Needed: 720 brackets a year, to hold a sheet-steel cable trough beside the bed of a robot track.

Background: the trough is 232 mm wide and carries an energy chain. One bracket stands at every metre.

- Datum: the vertical side face of the bed's steel beam. The bracket stays on it for good and sticks out level.
- The trough's middle lies 232 mm from that face, and its flat underside rests on the bracket.
- The trough must come off again from above. It has two 5.5 mm countersunk holes over each bracket, 80 mm either side of its middle.
- There are 128 mm between the trough's underside and the floor.
- Trough, chain and lines weigh about 300 N at each bracket.
- Coolant drips here; the bed is painted as one piece.

This is a short cantilever: 300 N × 0.232 m = 70 Nm at the weld. A 40 × 40 × 4 mm square tube in S355 has a section modulus of about 5,500 mm³, so the stress is 13 MPa. It is far stronger than it needs to be, but the flat top seats the trough and the 4 mm wall can hold a thread.

I saw it to 348 mm, which is 232 plus half the trough's width, so it supports the whole floor and ends flush with the outer wall.

Two M5 threads go straight through the top wall, 152 and 312 mm from the beam. Four millimetres give five turns at 0.8 mm pitch, enough for screws that only keep the trough in place. No nuts have to be held from below. The outer end stays open, so water can run out.

CAD program (CadQuery, mm):

```python
"""Trough arm."""

import cadquery as cq

BEAM = 150
BEAM_X = 420
BEARER = 40
TROUGH_X = -727
TROUGH_W = 232
TROUGH_SCREW = 80  # from the middle: two screws hold the trough on each arm, flush under the chain

ARM_ROOT = -BEAM_X - BEAM / 2
WALL = 4
LENGTH = ARM_ROOT - TROUGH_X + TROUGH_W / 2
THREAD = 5


def bar(side, radius, length):
    return cq.Workplane("XZ").rect(side, side).extrude(-length).edges("|Y").fillet(radius)


tube = bar(BEARER, 2 * WALL, LENGTH).cut(bar(BEARER - 2 * WALL, WALL, LENGTH))

result = (
    tube.copyWorkplane(cq.Workplane("XY", origin=(0, 0, BEARER / 2)))
    .pushPoints([(0, ARM_ROOT - TROUGH_X + s * TROUGH_SCREW) for s in (-1, 1)])
    .circle(THREAD / 2)
    .cutBlind(-BEARER / 2)
)
```
